- Keeps users from unscrewing the clamp bolt of a lamp pivot, and covers the bolt's tip.
- The M6 × 1 bolt runs through a tapped cheek. Datum: the cheek's outer face, a round boss 17 mm across.
- Clamped tight, the bolt's tip stands 5.5 mm out of that face. Loosening draws it inward.
- After exactly half a turn of loosening, this part must meet the face and stop the bolt.
- A hand on the lever can then force it with 2.3 N m. It must not creep along the bolt, and must come off only with a tool.
- In view at the side of the pivot; dry rooms.
- Needed: 4,000 a year, two in each lamp.

Half a turn of a 1 mm pitch is 0.5 mm, so the cap must sit 0.5 mm off the boss when the pivot is tight. That position varies a little from lamp to lamp, so the cap is threaded and set at assembly: with the lever slack, it is run up against the boss and locked there.

An M6 thread goes right through. The bolt fills 5 mm of it. An M6 set screw, 6 mm long, enters from outside and jams against the bolt's tip, with thread lock. The two add up to the cap's 11 mm, so the screw ends flush and turns only with a key.

The cap is turned from S235 bar and powder coated. It is 17 mm across, like the boss. The outer edge has a 4 mm radius for the hand, and the inner edge a 0.6 mm chamfer.

The model, in CadQuery:

```python
"""Stop cap. Locked on the bolt's tip by a set screw. Its face at z = 0 meets the tapped cheek when the lever is slack, so a pivot opens only with tools."""

import cadquery as cq

EDGE = 0.3
BOSS_D = 17
CAP_L = 11
CAP_R = 4
BOLT_D = 6

result = (
    cq.Workplane("XY")
    .circle(BOSS_D / 2)
    .extrude(CAP_L)
    .faces(">Z")
    .edges()
    .fillet(CAP_R)
    .faces("<Z")
    .edges()
    .chamfer(2 * EDGE)
    .cut(cq.Workplane("XY").circle(BOLT_D / 2).extrude(CAP_L))
)
```
